Each axis of a laser engraver needs a bracket that holds its limit switch and is also the hard stop. It sits on top of a 20 mm wide aluminium rail with a 9.2 mm slot mouth down the middle. The lands beside the slot can be tapped M2.

A 3 mm thick upright plate travels along the rail, its faces 12.5 and 15.5 mm from the rail's centreline. Its edge runs from below the rail's top to well above it. The bracket must stop that edge against 47 N.

The switch measures 20 x 10 x 6.4 mm and has two holes for M2 screws, 9.5 mm apart, on a line 3 mm from its back. Two terminals stick out 4 mm from the back, one at the middle of its length and one 8 mm off it, on the plunger's side. Its plunger sits 2 mm off the middle of its length and trips when the plate is 8.4 ± 0.5 mm from the line of the holes. It must trip before the plate is stopped. Two per machine make 40,000 a year.

The plate passes outside the rail, so the bracket needs a shelf that overhangs it. I mould it in ABS, which gives shelf, switch pocket and stop in one shot.

The shelf is 2 mm thick and reaches 22 mm from the rail's centreline. Its front edge is the stop. The plate meets it over 3 x 2 mm, so 47 N gives 8 MPa, pushing in the shelf's own plane.

The switch's holes lie 7.5 mm behind that edge. The switch therefore trips 0.4 to 1.4 mm before the stop. The play in its screw holes could let it sit 0.3 mm further back, which would leave only 0.1 mm, so it must be pushed toward the stop while its screws are tightened; it then trips a little sooner. Its plunger lines up with the middle of the plate, 14 mm out.

Behind the switch the body rises to 5 mm and boxes it in on two sides with 0.3 mm of play. Two M2 screws, 7.1 mm either side of the centreline, go into the rail's lands, their heads sunk in counterbores. One switch screw also reaches the rail and the other takes a nut. Pockets from below bring most walls to about 2 mm. The wall behind the switch is still 4 mm thick, and the skin outside each counterbore is only 0.65 mm at its thinnest. A slight sink does no harm in the first, and the second carries no load.

The model, in OpenSCAD:

```openscad
// Switch mount. The face at x = 0 is the hard stop; the shelf overhangs the rail toward +y.

$fn = 96;

RAIL = 20;
MOUNT_L = 21;
MOUNT_H = 5;
MOUNT_FLOOR = 2;
MOUNT_SCREW_X = -16.5;
MOUNT_SCREW_Y = 7.1;
MOUNT_SEAT = 3;
MOUNT_SCREWS = [for (y = [-MOUNT_SCREW_Y, MOUNT_SCREW_Y]) [MOUNT_SCREW_X, y]];
SWITCH_L = 20;
SWITCH_W = 10;
SWITCH_AT = [-5.5, 12];
SWITCH_HOLES = 9.5;
M2_HOLE = 2.4;
SWITCH_SCREWS = [for (y = [-1, 1]) [SWITCH_AT[0] - 2, SWITCH_AT[1] + y * SWITCH_HOLES / 2]];  // into the rail; into a nut

corner = 1.2;
draft = 2;
screw_draft = 1;
eps = 0.001;

edge = RAIL / 2;
back = SWITCH_AT[0] - SWITCH_W / 2 - 0.3;
side = SWITCH_AT[1] - SWITCH_L / 2 - 0.3;
far = SWITCH_AT[1] + SWITCH_L / 2;

// rounded box between two opposite corners, narrowing upward
module drafted_box(from, to, height, r) {
    hull()
        for (x = [from[0] + r, to[0] - r], y = [from[1] + r, to[1] - r])
            translate([x, y, 0])
                cylinder(h = height, r1 = r, r2 = r - height * tan(draft));
}

module mount_pocket(x, y, length, width) {
    translate([x, y, -eps])
        drafted_box([-length / 2, -width / 2], [length / 2, width / 2],
                    MOUNT_H - MOUNT_FLOOR + eps, 1);
}

module floor_plate() {
    linear_extrude(MOUNT_FLOOR)
        offset(r = corner) offset(delta = -corner)
            polygon([[0, -edge], [0, far], [back - 1, far], [-MOUNT_L, edge], [-MOUNT_L, -edge]]);
}

// every corner but the inner one, at (back, side)
module block() {
    height = MOUNT_H - MOUNT_FLOOR;

    drafted_box([-MOUNT_L, -edge], [0, side], height, corner);
    drafted_box([-MOUNT_L, -edge], [back, edge], height, corner);

    // the draft opens the inner corner into a cone
    difference() {
        translate([back - 1, side - 1, 0])
            cube([1, 1, height]);
        translate([back, side, -eps])
            cylinder(h = height + 2 * eps, r1 = eps, r2 = height * tan(draft) + eps);
    }
}

difference() {
    union() {
        floor_plate();
        translate([0, 0, MOUNT_FLOOR])
            block();
    }

    // cored from below
    mount_pocket(-7.5, -4.2, 11, 7.6);
    mount_pocket(MOUNT_SCREW_X - 0.5, 0, 4.4, 7);

    // screw holes and head seats, narrowing downward
    for (hole = [[M2_HOLE, MOUNT_H + eps], [4.3, MOUNT_H - MOUNT_SEAT]], at = MOUNT_SCREWS) {
        d = hole[0];
        deep = hole[1];
        translate([at[0], at[1], MOUNT_H - deep])
            cylinder(h = deep + eps, r1 = d / 2 - deep * tan(screw_draft), r2 = d / 2);
    }

    for (at = SWITCH_SCREWS)
        translate([at[0], at[1], -eps])
            cylinder(h = MOUNT_FLOOR + 2 * eps, d = M2_HOLE);
}
```
